To turn the push screw of a chain breaker, the user pulls on a bar that slides through a 6 mm cross hole in the screw's round head, 13 mm in diameter. Taking the screw's axis as datum, the bar must accept 150 N at 85 mm when slid fully to one side, must never fall out of the hole, and in that position may reach no further than the tool's handle, which ends 108 mm out, with at most 25 mm standing out on the other side. Pulled much harder it should bend rather than crack; it is stored in damp garages, and the product sells 50,000 a year with one bar in each.

A 5.5 mm rod slides freely in the 6 mm hole. The bending lever runs from the hand to the head's edge, 78.5 mm, so 150 N gives 150 x 78.5 / 16.3 = 720 MPa. Mild steel would bend at about half that pull or less. I take 42CrMo4 rod sold already tempered to about 30 HRC. It yields near 800 MPa, bends before it cracks, and is still soft enough to pinch.

The rod is 110 mm long. Two ears are pinched at each end, centred 7.5 mm in and 7.4 mm across, and they cannot enter the hole. Slid to its stop, the bar reaches 93 mm on the long side and 17 mm on the other.

The rod is cropped, tumbled and zinc plated first. The ears are pinched once the bar is through the head, so the zinc is disturbed there and those spots may rust first.

The part in CadQuery (millimetres):

```python
"""T-bar. The rod as pinched: at each end the dies squeeze out two ears and leave a rib between them."""

from math import radians, tan
import cadquery as cq

BAR_D, BAR_LENGTH, BAR_CHAMFER = 5.5, 110, 0.3
EAR_FROM_END, EAR_LENGTH, EAR_SPAN, EAR_RIB = 7.5, 9.5, 7.4, 1.8
EAR_THICKNESS, EAR_SLOPE = 2.4, 20  # where the ears leave the rod


def make_bar_blank():
    """The plain rod, along Y about its middle."""
    return (
        cq.Workplane("XZ", origin=(0, BAR_LENGTH / 2, 0))
        .circle(BAR_D / 2)
        .extrude(BAR_LENGTH)
        .edges("%CIRCLE")
        .chamfer(BAR_CHAMFER)
    )


dents = (
    cq.Workplane("XY", origin=(0, 0, -BAR_D))
    .rarray(1, BAR_LENGTH - 2 * EAR_FROM_END, 1, 2)
    .ellipse(EAR_SPAN / 2, EAR_LENGTH / 2)
    .extrude(2 * BAR_D)
    .cut(cq.Workplane("XY").box(EAR_RIB, BAR_LENGTH, 4 * BAR_D))
)

slope = tan(radians(EAR_SLOPE))
ridge = EAR_THICKNESS / 2 + BAR_D / 2 * slope
ears = dents.intersect(
    cq.Workplane("XZ", origin=(0, BAR_LENGTH / 2, 0))
    .polyline([(ridge / slope, 0), (0, ridge), (-ridge / slope, 0), (0, -ridge)])
    .close()
    .extrude(BAR_LENGTH)
)

result = make_bar_blank().cut(dents).union(ears)
```
